On a truck's front a yellow side shell meets a grey centre moulding, with a 2.5 mm gap. Both are ABS, 4 mm thick. Behind the left-hand gap we want something that stiffens the shell's edge, hides the inside and gives the moulding a seat.

Positions are from the truck's centre line and the floor. The shell's edge stands 106 mm out from 425 to 560 mm up, then leans to 158 mm out at 1,077. Below 425 it slants outward to 358 mm out at 266, and there the gap narrows to 1.3 mm. The shells' inner face is bowed at a radius of 2,996 mm and turns into a corner beyond 347 mm.

Three steel lugs, each 30 mm high, are to be bonded on at 493, 697 and 960 mm up, from 97 to 132 mm out. Nothing may come nearer the centre line than 60 mm, where lamps are fitted. 300 a year.

The strip is bonded behind the shell's edge and stands out past it, so that the moulding laps over it and the gap shows plastic instead of machinery. ABS bonds well to the ABS shell and moves with it in heat.

Sheet 3 mm thick brings the edge to 7 mm in all. It is routed flat, as a laser would melt the edge and give off hydrogen cyanide, then bent warm over the form that shapes the shell, so that both have the same bow.

It starts 88 mm from the centre line. That gives the moulding at least 16 mm of seat along the upright edge. Behind the shell it reaches out to 140 mm, and to 185 at the top, for about 27 mm or more of bond. Between these limits all three lugs find their full 35 mm.

A tail follows the slanting edge down to 268 mm and stops just short of the corner, so the lower seam is backed as well. The upper end is at 1,070 mm.

CAD program (FreeCAD, mm):

```python
"""Left seam strip."""

import math

import FreeCAD as App
import Part
from FreeCAD import Vector

ABS_T = 4
Z = Vector(0, 0, 1)
HALF_W, FRONT_X, BOW_R, CORNER_R, BOW_FLAT = 410, 318, 3000, 70, 10
SEAM_Z = 258
RIDGE_Z = 1362
STRIP_T, STRIP = 3, [(88, 421, 40), (330, 268, 8), (346, 268, 4), (346, 307, 4), (140, 437, 60), (140, 560, 900), (185, 1070, 8), (88, 1070, 8)]  # y, z, radius


def polar(r, angle, centre=(0, 0)):
    return centre[0] + r * math.cos(math.radians(angle)), centre[1] + r * math.sin(math.radians(angle))


def path(points):
    """Closed run of edges in the YZ plane through (y, z, corner radius)."""
    at = [Vector(0, y, z) for y, z, r in points]
    ends, arcs, edges = [], [], []
    for k, (y, z, r) in enumerate(points):
        a = (at[k - 1] - at[k]).normalize()
        b = (at[(k + 1) % len(at)] - at[k]).normalize()
        half = a.getAngle(b) / 2
        start, end = at[k] + a * (r / math.tan(half)), at[k] + b * (r / math.tan(half))
        middle = at[k] + (a + b).normalize() * (r / math.sin(half) - r)
        ends.append((start, end))
        arcs.append(Part.Arc(start, middle, end).toShape())
    for k, arc in enumerate(arcs):
        edges += [arc, Part.makeLine(ends[k][1], ends[(k + 1) % len(ends)][0])]
    return edges


BOW_X = FRONT_X - BOW_R
BOW_ANGLE = math.degrees(math.asin((HALF_W - CORNER_R) / math.hypot(BOW_R - CORNER_R, BOW_FLAT)) - math.atan2(BOW_FLAT, BOW_R - CORNER_R))
CORNER = polar(BOW_FLAT, BOW_ANGLE + 90, polar(BOW_R - CORNER_R, BOW_ANGLE, (BOW_X, 0)))


def radial_section(edges, x):
    """The outline on the bow, carried along the bow's radii to the plane at x."""
    r, section = BOW_R - ABS_T, []
    for edge in edges:
        a, b = edge.Vertexes[0].Point, edge.Vertexes[-1].Point
        straight = abs(a.y - b.y) < 1e-6 or abs(a.z - b.z) < 1e-6
        points = [Vector(x, (x - BOW_X) * p.y / math.sqrt(r ** 2 - p.y ** 2), p.z) for p in edge.discretize(2 if straight else 25)]
        if straight:
            section.append(Part.makeLine(points[0], points[1]))
        else:
            curve = Part.BSplineCurve()
            curve.interpolate(points)
            section.append(curve.toShape())
    return Part.Wire(section)


def seam_strip():
    """Bonded behind a shell's front edge, which it doubles; the moulding laps over it."""
    edges = path(STRIP)
    height = Z * (RIDGE_Z - SEAM_Z)

    # bowed front, its edges cut square to the bow
    outer, inner = [[Vector(*polar(r, t, (BOW_X, 0)), SEAM_Z) for t in (0, BOW_ANGLE / 2, BOW_ANGLE)]
                    for r in (BOW_R - ABS_T, BOW_R - ABS_T - STRIP_T)]
    profile = Part.Wire([
        Part.Arc(*outer).toShape(),
        Part.makeLine(outer[2], inner[2]),
        Part.Arc(inner[2], inner[1], inner[0]).toShape(),
        Part.makeLine(inner[0], outer[0]),
    ])
    area = Part.makeLoft([radial_section(edges, FRONT_X - 50), radial_section(edges, FRONT_X)], True, True)
    bow = Part.Face(profile).extrude(height).common(area)

    # flat between the bow and the corner
    flat_end = Vector(*polar(CORNER_R - ABS_T, BOW_ANGLE, CORNER), SEAM_Z)
    flat = Part.makeLine(outer[2], flat_end).extrude(height)
    flat = flat.common(Part.Face(Part.Wire(edges)).extrude(Vector(FRONT_X, 0, 0)))
    flat = flat.Faces[0].extrude(Vector(*polar(-STRIP_T, BOW_ANGLE), 0))

    return bow.fuse(flat).removeSplitter()


result = seam_strip()
Part.show(result)
```
